Every lifting clamp has to show its rated load and the beam widths that it fits. This piece carries that print; the artwork is supplied.

1. It goes on a flat, powder-coated steel arm. Between 40 and 110 mm from the pivot's centre the arm is at least 65 mm wide and free of holes and heads.
2. It must not catch on gloves or on the beam, and must stay on through rain and handling.
3. The print has to be readable at arm's length.
4. It carries no load.
5. One per clamp, 3,000 a year.

Nothing loads this piece, so it only has to lie flat, stay on and hold the print. I choose self-adhesive PET foil, 0.2 mm thick: it doesn't rust, and its edge is too thin to catch a glove. A metal plate would need rivets, and so holes in a load-bearing arm.

The blank is a plain rectangle of 48 × 32 mm. That leaves a margin on the 65 mm wide arm even when the label is turned a little to follow the arm's slope, and gives space for a few large characters. A rectangle die cuts from a printed strip with little waste. Resistance of the adhesive and print to weather still has to be tested.

The part in FreeCAD (millimetres):

```python
"""Rating label."""

import FreeCAD as App
import Part
from FreeCAD import Vector

LABEL_W, LABEL_H, LABEL_T = 48, 32, 0.2

result = Part.makeBox(LABEL_W, LABEL_H, LABEL_T, Vector(-LABEL_W / 2, -LABEL_H / 2, 0))

Part.show(result)
```
